The soft rubber cover of a prosthetic leg is split up the back so that it can be spread over the shank. This part holds the split shut at calf height. It must go on without tools and come off again for service.

Positions are from the middle of the seam, on the cover's outer surface.

- The seam is 0.8 mm wide and runs vertically.
- The cover is 1.9 mm thick here, and has a 4 mm round hole 11.5 mm to each side of the seam.
- Inside the cover, 15 mm are free.
- The stretched rubber pulls the seam open, and walking flexes it.
- Trouser cloth slides over it, so it must not catch.
- Water, sweat and soap reach it.

300 are needed a year.

A plate across the seam with a barbed peg in each hole needs no tool and no loose parts. The pegs are 4 mm thick and 23 mm apart, to match the holes. Each has a barb 5.2 mm across behind the rubber. Its cone leads it in, and the rubber stretches over it and closes behind. The plain part of the peg is 1.96 mm long, just over the cover's thickness, so the plate lies close without pinching.

The plate is 34 x 11 mm with round ends, which puts each peg in the centre of an end. It is only 2 mm thick and its outer edge is rounded by 0.8 mm, so that cloth slides over it.

PA12 is tough enough for the barbs and bears sweat and soap. Sintering makes plate and barbs in one piece without a mould. A mould parted through the axes of both pegs could make them too, without slides, but 300 a year would hardly repay it.

The part in CadQuery (millimetres):

```python
"""Upper closure."""

import cadquery as cq

COVER_BACK = [  # z, x of the back, half width at which its bevel starts
    (250, -33.5, 30), (284, -37.5, 30), (296, -36.5, 32), (348, -43.5, 34), (362, -52, 32), (388, -60, 24), (405, -51.5, 32), (420, -43.5, 37),
    (440, -33, 38.5), (470, -18, 36), (502, -3, 33), (554, -12, 36), (584, -2, 42)]
COVER_WALL = 2
CLOSURES = ((373, 34, 11), (271, 28, 10))  # z, length, height
CLOSURE_T, PEG_D, PEG_BARB = 2, 4, 0.6  # pegs
LEFT = (0, 1, 0)
SIDES = (1, -1)


def back_plane(z):
    """The cover's back at this height, facing outward."""
    (z0, x0, _), (z1, x1, _) = next(pair for pair in zip(COVER_BACK, COVER_BACK[1:]) if pair[1][0] > z)
    return cq.Plane(origin=(x0 + (x1 - x0) * (z - z0) / (z1 - z0), 0, z), xDir=LEFT, normal=(z0 - z1, 0, x1 - x0))


def closure_pegs(length, height):
    return [side * (length - height) / 2 for side in SIDES]


def closure(z, length, height):
    wall, r = COVER_WALL * abs(back_plane(z).zDir.x) + 0.05, PEG_D / 2
    part = cq.Workplane("XY").slot2D(length, height).extrude(CLOSURE_T).faces(">Z").edges().fillet(0.8)
    for y in closure_pegs(length, height):
        barb = [(y, 0), (y + r, 0), (y + r, -wall), (y + r + PEG_BARB, -wall), (y + r + PEG_BARB, -wall - 0.5), (y + r - 0.5, -wall - 2.5), (y, -wall - 2.5)]
        part = part.union(cq.Workplane("XZ").polyline(barb).close().revolve(360, (y, 0), (y, 1)))
    return part


result = closure(*CLOSURES[0])
```
